When the hinged cover of a plate washer is thrown open, something has to stop it at 83°. We want one link for this, at the cover's left side; 1,000 a year.

Positions are from the hinge axis, seen from the side. The link turns in a 5.2 mm hole in the cover's 2.5 mm cheek. With the cover shut, this hole is 2 mm in front of the axis and 38 mm below it, and it swings forwards and up. A fixed button on the bay's wall, 17.1 mm in front of the axis and 53.5 mm below, has a 7 mm neck and a 12 mm head, with 5.3 mm between wall and head. The cheek's outer face is 9.8 mm from that wall.

The link must not hinder the cover on its way. A 20 N shove at the cover's front edge pulls it with about 95 N at the stop. It gets splashed with buffer and wiped with ethanol.

The distance from cheek hole to button starts at 21.6 mm, shrinks to 18.1 mm and grows to 55 mm at 83°. So the link has a slot that runs freely on the button, and the slot's far end is the stop. It is 7.2 mm wide, with end centres 16.9 and 54.9 mm from the pivot, which leaves 1.2 mm where the two come closest.

The link is 4 mm thick and fits behind the button's head. A hub of 8.2 mm bridges the space to the cheek and carries a 5 mm journal, 3.1 mm long, so the cheek turns with a little play. A core hole in its end takes a small screw and washer.

It is moulded in one piece with its pivot, in glass-filled nylon. At the stop, 95 N pulls 8.1 mm beside the slot's sides, 2.9 mm wide each, and bends them with up to 95 x 8.1 / 15.5 = 50 MPa, about half their strength.

The model, in build123d:

```python
"""Stay. A slotted link; the slot's end stops the cover as it opens.

The part's origin is on its pivot, in the face toward the bay's wall; x runs along the slot, z toward the cover's cheek.
The places of hinge, cover and button below are the washer's: from the bench under the middle of its front edge, x to the right, y to the rear, z up.
"""

from math import cos, dist, radians, sin, tan
from build123d import *

BAY_DRAFT = 3
CHEEK_DRAFT = 1
DECK_Z = 70
BAY_BACK = 115
COVER_X, COVER_W, COVER_T, COVER_OPEN, COVER_PULL = -76.5, 171, 2.5, 83, 50
HINGE_Z = 205.5
HINGE_OFF = 6
HINGE_Y = BAY_BACK + (HINGE_Z - DECK_Z) * tan(radians(BAY_DRAFT)) - HINGE_OFF / cos(radians(BAY_DRAFT))
STAY_EYE = (-2, -38)
STAY_X = -170.5
STAY_T = 4
STAY_W = 13
STAY_HUB = 8.2
BUTTON_Y = 99
BUTTON_Z = 152
BUTTON_D = 7


def rise(run, angle):
    return run * tan(radians(angle))


def swung(point, angle):
    """A point (y, z) turned about x."""
    (y, z), a = point, radians(angle)
    return y * cos(a) - z * sin(a), y * sin(a) + z * cos(a)


UP = (Align.CENTER, Align.CENTER, Align.MIN)
DOWN = (Align.CENTER, Align.CENTER, Align.MAX)
STAY_Y, STAY_Z = (a + b for a, b in zip((HINGE_Y, HINGE_Z), swung(STAY_EYE, -COVER_OPEN)))
STAY_L = dist((STAY_Y, STAY_Z), (BUTTON_Y, BUTTON_Z))


def in_tool(*points):
    """Points of the shut cover in the cover's own frame, whose z is the mould's pull."""
    return [(*swung(p[:2], -COVER_PULL), *p[2:]) for p in points]


def cover_cheek(point):
    """Half the cover's width at a point of its cheek."""
    return COVER_W / 2 - rise(in_tool(point)[0][1] + 45, CHEEK_DRAFT)


STAY_JOURNAL = COVER_X - cover_cheek(STAY_EYE) - 0.3 - STAY_X
STAY_END = STAY_JOURNAL + COVER_T + 0.6

with BuildPart() as stay:
    with BuildSketch():
        SlotCenterPoint((STAY_L / 2, 0), (0, 0), STAY_HUB + 2)
        with Locations((STAY_L - 19.1, 0)):
            SlotCenterToCenter(40, STAY_W)
            SlotCenterToCenter(38, BUTTON_D + 0.2, mode=Mode.SUBTRACT)
    extrude(amount=STAY_T)
    with Locations((0, 0, STAY_T)):
        Cone(STAY_HUB / 2, STAY_HUB / 2 - 0.1, STAY_JOURNAL - STAY_T, align=UP)
    with Locations((0, 0, STAY_JOURNAL)):
        Cylinder(2.5, STAY_END - STAY_JOURNAL, align=UP)
    with Locations((0, 0, STAY_END)):
        Cone(0.85, 0.95, STAY_END - 2, align=DOWN, mode=Mode.SUBTRACT)

result = stay.part
```
